Carrier and guard for a mower's two blade discs. Origin: midway between the discs, on the lower blades' plane; x left, y rearward, z up, mm.
- Blades sweep radius 104.4 round (−96, 0) at z 0, and round a centre that moves from (96, 0) to (136, 0) at z 4. Hubs are 40 across.
- Fixed motor: face z 25 at (−96, 0); ears at z 35, radius 36, 60° and every 120°.
- Moving motor: its arm turns on a 10 mm post at (116, −77.5), z 25 to 42.
- Gearmotor plate: z 45, screws at (46, −55.5), (46, −99.5), (68, −50.5).
- Hung by two links, 67.4 wide, on 6 mm pins at y 0, z 52 and 86.
- Driver access from below: (±24, −116), (±24, −60), (208, −44), (208, 36).
- Keep feet out to 8 below the blades; front gaps at most 23; grass must enter, and bumps must lift the deck.
- Room: x ±247, between the side guards. 50,000 a year.

Guard and carrier can be one moulding, which keeps motors, pivot and skirt in line. Glass-filled polypropylene resists grass juice and stays stiff.

A plate 2.6 mm thick covers both discs and the full travel of the moving one. A skirt round the sides and rear reaches z −10. In front stand 20 fins 4 mm thick, 18 of them at an even pitch of 24.2 mm, which leaves about 20 mm between them, seen from ahead: grass passes, a foot doesn't. Their front edges are raked, so a bump pushes the deck up.

At the front corners the fins step back along the disc's curve, so the gaps open aslant. With the even pitch alone, the feet of the last two fins on each side would stand 28.5 mm apart, 5.5 over the limit of 23 mm. So one more fin stands midway between them, and leaves at most 12.7 mm. The skirt begins at y −44, 21.6 mm from the last fin; from −42 the gap would be 23.8 mm. The widest gap in the comb is then 22.6 mm, between the second and third of the even fins from each end.

Two lugs take the link pins just outside the links. The weight hangs from them, so gussets spread it into the plate. Ribs and a rim 7 mm high stiffen the top.

Bosses carry the fixed motor and the gearmotor plate, and a post carries the arm. Openings let the hubs turn, with a slot for the moving one, and 10.5 mm holes let the driver through. Only the pin holes need slides, one from each side.

The model, in CadQuery:

```python
"""Deck shield, drawn in its place in the mower: the brief's origin lies at (0, 22, 100), and the axes point the same way."""

import math
import cadquery as cq

MID_Y = 18  # middle of the side pods
WALL, DRAFT = 2.6, 1.5
COVE = 1.5
ROOT_COVE = 0.8
BOSS = 8.4
PILOT = 3.3
WELL = 10.5  # bore that lets the driver through
POD_STUDS = [(208, MID_Y - 40), (208, MID_Y + 40)]  # screws into the shell from below
CUT_HIGH = 100
DECK_Y = 22
DISC_X = 96
HUB_R = 20
SHIELD_Z, SHIELD_R, SHIELD_LONGER, SKIRT_END = 125, 110, 3, 44  # longer to the rear, where the edge disc swings
SKID_Z, APRON_R, FINS, FIN_PITCH, FIN_T = CUT_HIGH - 10, 129, 18, 24.2, 4
APRON_HALF = (FINS - 1) * FIN_PITCH / 2 + FIN_T / 2 + 1
MOTOR_EAR_R, MOTOR_EAR_Z = 36, 10
LINK_L = 130
LINK_UP = 8
LINK_Z = (134, 168)
LINK_PIN = 6
LINK_RISE = LINK_L * math.sin(math.radians(LINK_UP))
CHEEK_X = 34
BRACKET_SCREWS = [(24, -94), (24, -38)]
ARM_L, EDGE_SHIFT, EDGE_CRANK_OFF = 80, 40, 56
ARM_SWING = math.degrees(math.asin(EDGE_SHIFT / 2 / ARM_L))
ARM_PIVOT = (DISC_X + EDGE_SHIFT / 2, DECK_Y - ARM_L * math.cos(math.radians(ARM_SWING)))
EDGE_SHAFT = (ARM_PIVOT[0] - EDGE_CRANK_OFF, ARM_PIVOT[1])
EDGE_PLATE_Z, EDGE_POSTS, ARM_POST, ARM_HUB_Z = 145, [(-14, 22), (-14, -22), (8, 27)], 10, 142
SHIELD_MID = (EDGE_SHIFT / 2, DECK_Y + SHIELD_LONGER / 2)


def both(half):
    """A list of places, with its mirror image across x = 0."""
    return [*half, *[(-x, y) for x, y in reversed(half)]]


def polar(r, angle):
    return r * math.cos(math.radians(angle)), r * math.sin(math.radians(angle))


def lean(height, draft=DRAFT):
    return abs(height) * math.tan(math.radians(draft))


def block(x, y, at, root, tip, draft=DRAFT):
    """A drafted block, x by y at the level root, that narrows to the level tip."""
    inset = lean(tip - root, draft)
    plane = cq.Plane((*at, root), (1, 0, 0), (0, root - tip, 0))
    return cq.Workplane(plane).wedge(
        x, abs(tip - root), y, inset, inset, x - inset, y - inset, centered=(True, False, True)
    )


def post(at, root, tip, d, draft=1.0):
    """A round boss or cored hole, d across at its tip and wider toward its root."""
    return cq.Solid.makeCone(
        d / 2 + lean(tip - root, draft), d / 2, abs(tip - root), cq.Vector(*at, root), cq.Vector(0, 0, tip - root)
    )


def cored(at, mouth, end, d):
    """A drafted hole, d across at half its depth."""
    return post(at, mouth, end, d - lean(end - mouth, 0.55), 0.55)


def rib(a, b, root, tip, t=1.8, draft=0.6):
    """A straight rib along x or y from a to b, t thick at its root."""
    middle = ((a[0] + b[0]) / 2, (a[1] + b[1]) / 2)
    return block(abs(b[0] - a[0]) or t, abs(b[1] - a[1]) or t, middle, root, tip, draft)


def inside_corner(edge, part):
    """Whether two faces of the part meet at the edge in a sharp inside corner."""
    faces = edge.ancestors(part, "Face").Faces()
    if len(faces) != 2:
        return False
    spot = edge.positionAt(0.5)
    first, second = [face.normalAt(spot) for face in faces]
    return first.cross(second).Length > 0.5 and part.isInside(spot + (first - second) * 0.01)


LUG_X, LUG_T = CHEEK_X + 1.6, 3.8


def motor_ears(x=0, y=0):
    return [(x + a, y + b) for a, b in (polar(MOTOR_EAR_R, 60 + 120 * k) for k in range(3))]


def edge_posts():
    return [(EDGE_SHAFT[0] + x, EDGE_SHAFT[1] + y) for x, y in EDGE_POSTS]


def shield_plan(inset):
    """Round the fixed disc and both ends of the edge disc's travel, centred on SHIELD_MID."""
    r = SHIELD_R - inset
    return (
        cq.Sketch()
        .rect(2 * (DISC_X + r) + EDGE_SHIFT, 2 * r + SHIELD_LONGER)
        .vertices()
        .fillet(r)
        .reset()
    )


def shield_wall(root, tip, inset, draft):
    """A drafted wall round the shield's edge."""

    def drum(inset, draft):
        return (
            cq.Workplane("XY", origin=(*SHIELD_MID, 0))
            .placeSketch(
                shield_plan(inset).moved(cq.Location((0, 0, root))),
                shield_plan(inset + lean(tip - root, draft)).moved(cq.Location((0, 0, tip))),
            )
            .loft(ruled=True)
        )

    room = drum(WALL, -draft).edges().filter(lambda e: abs(e.Center().z - root) < 0.1).fillet(COVE)
    return drum(inset, draft).cut(room)


def skid_fin(x):
    """It stands just ahead of the blades. Its raked front lifts the deck over a bump."""
    aside = max(abs(x - EDGE_SHIFT / 2) - FIN_T / 2 - DISC_X - EDGE_SHIFT / 2, 0)
    back = DECK_Y - math.sqrt((SHIELD_R - 2) ** 2 - aside ** 2)
    low = SHIELD_Z - WALL
    plane = cq.Plane((x - FIN_T / 2, back - 19, low), (1, 0, 0), (0, 1, 0))
    return cq.Workplane(plane).wedge(FIN_T, low - SKID_Z, 19, 0.4, 13.6, FIN_T - 0.4, 18.6, centered=False)


def shield_blank():
    """Skirt and fins reach below the blades and go up and down with them: the comb lets grass in and keeps feet out."""
    top, low, middle, pins = SHIELD_Z, SHIELD_Z - WALL, EDGE_SHIFT / 2, LINK_Z[1] + LINK_RISE
    bosses = {**dict.fromkeys(motor_ears(-DISC_X, DECK_Y), top + MOTOR_EAR_Z), **dict.fromkeys(edge_posts(), EDGE_PLATE_Z)}

    plan = (
        cq.Sketch()
        .push([(0, -(SHIELD_LONGER + APRON_R + 1) / 2)])
        .rect(2 * APRON_HALF, APRON_R + 1)
        .reset()
        .push([(0, -SHIELD_LONGER / 2)])
        .slot(2 * DISC_X + EDGE_SHIFT, 2 * APRON_R, mode="i")
        .reset()
        .face(shield_plan(0))
        .clean()
    )
    shield = cq.Workplane("XY", origin=(*SHIELD_MID, low)).placeSketch(plan).extrude(WALL, taper=DRAFT)

    skirt = shield_wall(low, SKID_Z, 0, 0.6).intersect(
        block(520, 200, (0, DECK_Y - SKIRT_END + 100), low + 1, SKID_Z - 1)
    )
    shield = shield.union(skirt)
    for k in (*range(FINS), 0.5, FINS - 1.5):  # one more between the last two on each side, which step far back
        shield = shield.union(skid_fin(middle + (k - (FINS - 1) / 2) * FIN_PITCH))

    rim = (
        shield_wall(top, top + 7, 0.3, 1)
        .intersect(block(410, 300, (-8, DECK_Y), top - 1, top + 8))
        .cut(block(96, 40, (0, DECK_Y - SHIELD_R), top + 8, top - 1))
    )  # stiffens the plate
    shield = shield.union(rim)
    for x0, x1, y in ((-190, 190, 56), (-150, 150, 84), (-182, -42, -56)):
        shield = shield.union(rib((x0, DECK_Y + y), (x1, DECK_Y + y), top, top + 7, 2))

    brace = (
        cq.Workplane("YZ")
        .polyline([
            (DECK_Y, top), (DECK_Y + 84, top), (DECK_Y + 84, top + 7),
            (DECK_Y + 80, top + 7), (DECK_Y + 9, pins - 8), (DECK_Y, pins - 8),
        ])
        .close()
        .extrude(50, both=True)
    )
    for side in (1, -1):
        x, flush = side * LUG_X, side * (LUG_X - LUG_T / 2 + 1.3)
        shield = shield.union(rib((x, DECK_Y - 11), (x, DECK_Y + 11), top, pins + 8, LUG_T, 0.5))
        shield = shield.union(rib((flush, DECK_Y), (flush, DECK_Y + 90), top, pins, 2.6, 0.5).intersect(brace))
        gusset = (
            cq.Workplane("XZ")
            .polyline([(x, top), (x + side * 15, top), (x + side * 4, pins - 12), (x, pins - 12)])
            .close()
            .extrude(60, both=True)
        )
        for y in (DECK_Y - 9.7, DECK_Y + 9.7):
            shield = shield.union(rib((x, y), (x + side * 16, y), top, pins, 2.6, 0.5).intersect(gusset))

    for at, z in bosses.items():
        shield = shield.union(post(at, top, z, BOSS))
    shield = shield.union(post(ARM_PIVOT, top, ARM_HUB_Z + 0.3, ARM_POST - 0.3, 0.5))

    body, rims = shield.solids().val(), rim.solids().vals()

    def coved(edge):
        return (
            inside_corner(edge, body)
            and abs(edge.positionAt(0.5).y - DECK_Y + SKIRT_END) > 1
            and not any(piece.isInside(edge.positionAt(t), 1e-4) for piece in rims for t in (0.3, 0.7))
        )

    shield = shield.edges().filter(coved).fillet(ROOT_COVE)

    for at, z in {**bosses, ARM_PIVOT: ARM_HUB_Z + 0.3}.items():
        shield = shield.cut(cored(at, z, low, PILOT))
    wells = (
        cq.Workplane("XY", origin=(0, 0, low))
        .pushPoints(both(BRACKET_SCREWS) + POD_STUDS)
        .circle(WELL / 2)
        .extrude(WALL)
    )  # for the driver
    openings = (
        cq.Workplane("XY", origin=(0, 0, low))
        .moveTo(-DISC_X, DECK_Y)
        .circle(HUB_R + 2.5)
        .moveTo(ARM_PIVOT[0], (DECK_Y + ARM_PIVOT[1] + ARM_L) / 2)
        .slot2D(EDGE_SHIFT + 2 * HUB_R + 8, 2 * HUB_R + 8)
        .extrude(WALL)
    )
    return shield.cut(wells).cut(openings)


link_pins = (
    cq.Workplane("YZ")
    .pushPoints([(DECK_Y, z + LINK_RISE) for z in LINK_Z])
    .circle((LINK_PIN + 0.2) / 2)
    .extrude(40, both=True)
)

result = shield_blank().cut(link_pins)
```
